This plate joins a feeder's bowl to its four leaf springs; 300 a year. Depths are from its top face, angles counter-clockwise from above.

- Bowl: a skirt of 300 mm bore, 3 mm thick, reaches 4.5 mm down and must turn for aiming. An M12 on the axis holds it, with three clamps at 60°, 180° and 300°. Each has a radial M8 9.5 mm down, and bears on the skirt and, 15 to 19 mm down, on the plate, level with the skirt's outside.
- Springs: 65 × 3.6 mm, at 98 mm radius and 8°, 98°, 188°, 278°, leaning 15° counter-clockwise. Their ends are 9.4 mm down, 10 mm counter-clockwise of those lines. Two M8, 34 mm apart, sit 10 mm below each end, through 1 mm shims on the upper side.
- Cover: 290 mm bore, top 28 mm down. No contact, no 12 mm finger.

It swings with ±320 N·m; keep its inertia under 0.05 kg·m².

Inertia rules out iron. In A356 the plate weighs about 3.7 kg and has ½ × 3.7 × 0.15² = 0.042 kg·m²; in iron it would have about 0.11. It is sand cast, turned, and milled at springs and clamps.

A spigot, 299.8 mm across and 4.5 mm high, centres the skirt and lets it turn. The skirt stands on three pads, so it can't rock. Their outer faces lie 153 mm from the axis, level with the skirt's outside, and take the clamps' lower ends.

Four bosses reach 40 mm down. Each has a leaning pocket whose ledge rests on the spring's end and so sets the plate's height. The M8 threads there are 22 mm deep.

The plate is 19 mm thick. Between the 30 mm rim and the 72 mm ribs that carry the bosses, recesses thin it to 10 mm. Over the cover remain 28 − 19 = 9 mm, too little for a 12 mm finger.

The model, in build123d:

```python
"""Top plate. Cast aluminium; the underside of its rim lies on z = 0."""

import math
from build123d import *

TAP_DRILL = {3: 2.5, 4: 3.3, 8: 6.8, 12: 10.2}
CLEAR = {3: 3.4, 4: 4.5, 8: 9, 12: 13}
CAST_DRAFT, POCKET_DRAFT, CAST_FILLET, CAST_STOCK = 2, 5, 3, 3
SEAT_FROM = 56
SEAT_CORNER = 5
SEAT_CUTTER_R = 10
LEG_ANGLES = (8, 98, 188, 278)  # each of these radial planes passes through the middle of a leaf spring, so that the twist doesn't shear it edgewise
LEG_R = 98
LEG_LEAN = 15
LEG_FOOT_Y, LEG_FOOT_Z = -31, 61  # lower edge of a leg's seat on the feeder's base; the leaf spring is the leg's upper part. Heights named ..._Z are taken from the floor
CORE_L = 100
REBATE = 2
LEAF_L = 80
LAP, BOLT_SPAN = 20, 34
SHIM_T = 1
SPRING_TAP = 22
SPRING_DRILL = 26
LEG_L = CORE_L + LEAF_L - LAP
BOSS_FACE = REBATE + SHIM_T
JOINT_TOP = LEG_L - LAP / 2
PLATE_R, PLATE_T, PLATE_TOP_Z, PLATE_PLAY, PLATE_BEVEL = 150, 19, 225, 0.1, 0.8
PLATE_Z = PLATE_TOP_Z - PLATE_T
PLATE_RIM_W, PLATE_RIB_W, PLATE_RECESS, RECESS_CORNER = 30, 72, 9, 10
RIM_CAST_R, BOSS_R, BOSS_BACK, BOSS_TIP_Z = 149, 135, 39, 185
BOSS_POCKET_W = 88
BOWL_SEAT = 4.5  # the skirt reaches this far down over the plate
CLAMP_ANGLES = (60, 180, 300)
PAD_R, PAD_W, PAD_BLEND = 153, 38, 4
CLAMP_TAP = 17
CLAMP_DRILL = 21
LOW = (Align.CENTER, Align.CENTER, Align.MIN)
HIGH = (Align.CENTER, Align.CENTER, Align.MAX)


def sin(angle):
    return math.sin(math.radians(angle))


def cos(angle):
    return math.cos(math.radians(angle))


def tan(angle):
    return math.tan(math.radians(angle))


def polar(radius, angle):
    return (radius * cos(angle), radius * sin(angle))


def facing(angle, radius=0, z=0):
    """The upright plane that looks outward at that angle: x counter-clockwise, y up."""
    return Plane(origin=(*polar(radius, angle), z), x_dir=polar(1, angle + 90), z_dir=polar(1, angle))


LEG = Pos(LEG_R, LEG_FOOT_Y, LEG_FOOT_Z) * Rot(90 - LEG_LEAN, 0, 0)
LEGS = [Rot(0, 0, angle) * LEG for angle in LEG_ANGLES]
BOLT_XS = (-BOLT_SPAN / 2, BOLT_SPAN / 2)


def leg_y(z, offset):
    """Where the plane that lies offset over the first leg's seat passes the height z."""
    return LEG_FOOT_Y + (z - LEG_FOOT_Z) * tan(LEG_LEAN) - offset / cos(LEG_LEAN)


def off_axis(point):
    return math.hypot(point.X, point.Y)


def level(part, z):
    """The edges of a part that lie flat at the height z."""
    return part.edges().filter_by(Plane.XY).filter_by_position(Axis.Z, z - 0.01, z + 0.01)


def spring_block(low, high, reach, height):
    """A radial rib on z = 0, from y = low to high and out to the radius reach; its flanks lean like the legs."""
    with BuildPart() as block:
        with BuildSketch():
            with Locations((SEAT_FROM, low)):
                Rectangle(2 * reach, high - low, align=Align.MIN)
        extrude(amount=height, taper=LEG_LEAN)
        Cone(reach, reach - height * tan(CAST_DRAFT), height, rotation=(0, 0, 180), align=LOW, mode=Mode.INTERSECT)
        fillet(block.edges().filter_by(Plane.XY, reverse=True), SEAT_CORNER)
    return block.part


def top_plate_casting():
    """The top plate as it leaves the sand, with stock on top face, spigot, pads and bosses."""
    rim, shoulder, top = PLATE_R - PLATE_PLAY, PLATE_T - BOWL_SEAT, PLATE_T + CAST_STOCK
    boss = spring_block(-leg_y(PLATE_Z, BOSS_FACE - CAST_STOCK), BOSS_BACK, BOSS_R + CAST_STOCK, PLATE_Z - BOSS_TIP_Z + CAST_STOCK)
    with BuildPart() as casting:
        # a disc with the pads that carry the bowl's skirt and the clamps
        with BuildSketch() as plan:
            Circle(RIM_CAST_R)
            with PolarLocations(PAD_R + CAST_STOCK, len(CLAMP_ANGLES), CLAMP_ANGLES[0]):
                Rectangle(PLATE_RIM_W, PAD_W, align=(Align.MAX, Align.CENTER))
            fillet(plan.vertices().filter_by(lambda v: off_axis(v) < PLATE_R and abs(v.Y) > 1), PAD_BLEND)
        extrude(amount=top)
        draft(casting.faces().filter_by(Plane.XY, reverse=True), Plane.XY.offset(shoulder), -CAST_DRAFT)
        with BuildSketch(Plane.XZ):
            Polygon((0, shoulder - CAST_STOCK), (rim - CAST_STOCK, shoulder - CAST_STOCK), (rim + CAST_STOCK, shoulder + CAST_STOCK),
                    (rim + CAST_STOCK + BOWL_SEAT * tan(CAST_DRAFT), top), (0, top), align=None)
        revolve(axis=Axis.Z)
        # recesses between ribs and rim
        with BuildSketch() as recesses:
            Circle(PLATE_R - PLATE_RIM_W)
            Rectangle(2 * PLATE_R, PLATE_RIB_W, mode=Mode.SUBTRACT)
            Rectangle(PLATE_RIB_W, 2 * PLATE_R, mode=Mode.SUBTRACT)
            fillet(recesses.vertices(), RECESS_CORNER)
        extrude(amount=PLATE_RECESS, taper=POCKET_DRAFT, mode=Mode.SUBTRACT)
        # bosses for the leaf springs
        with Locations(*[Rot(180, 0, -angle) for angle in LEG_ANGLES]):
            add(boss)
        fillet(level(casting, PLATE_RECESS) + level(casting, 0).filter_by(lambda edge: off_axis(edge @ 0) < BOSS_R + 2 * CAST_STOCK), CAST_FILLET)
    return casting.part


rim, shoulder, tip = PLATE_R - PLATE_PLAY, PLATE_T - BOWL_SEAT, BOSS_TIP_Z - PLATE_Z
faces = [Pos(0, 0, -PLATE_Z) * leg * Pos(0, 0, BOSS_FACE) for leg in LEGS]
casting = top_plate_casting()
with BuildPart() as plate:
    # turned: top face, the spigot for the skirt, and the bosses' tips and ends
    with BuildSketch(Plane.XZ) as section:
        Polygon((0, tip), (BOSS_R, tip), (BOSS_R, -CAST_FILLET), (2 * PLATE_R, -CAST_FILLET), (2 * PLATE_R, shoulder), (rim, shoulder),
                (rim, PLATE_T), (0, PLATE_T), align=None)
        chamfer(section.vertices().sort_by_distance((rim, PLATE_T))[0], PLATE_BEVEL)
    revolve(axis=Axis.Z)
    add(casting, mode=Mode.INTERSECT)
    # milled pockets for the leaf springs, each with a ledge that rests on its leaf, and two M8
    with BuildSketch(*[face * Pos(0, LEG_L, 0) for face in faces]):
        RectangleRounded(BOSS_POCKET_W, 3 * LAP, SEAT_CUTTER_R, align=(Align.CENTER, Align.MAX))
    extrude(amount=-3 * LAP, mode=Mode.SUBTRACT)
    with Locations(*[face * Pos(x, JOINT_TOP, 0) for face in faces for x in BOLT_XS]):
        Cylinder(8 / 2, SPRING_TAP, align=LOW, mode=Mode.SUBTRACT)
        Cylinder(TAP_DRILL[8] / 2, SPRING_DRILL, align=LOW, mode=Mode.SUBTRACT)
    # three milled pads with M8 for the clamps, M12 in the centre
    with Locations(*[facing(angle, PAD_R, PLATE_T / 2) for angle in CLAMP_ANGLES]):
        Box(2 * PAD_W, 2 * PLATE_T, 2 * CAST_STOCK, align=LOW, mode=Mode.SUBTRACT)
        Cylinder(8 / 2, CLAMP_TAP, align=HIGH, mode=Mode.SUBTRACT)
        Cylinder(TAP_DRILL[8] / 2, CLAMP_DRILL, align=HIGH, mode=Mode.SUBTRACT)
    with Locations((0, 0, PLATE_T)):
        CounterSinkHole(12 / 2, CLEAR[12] / 2, counter_sink_angle=90)

result = plate.part
```
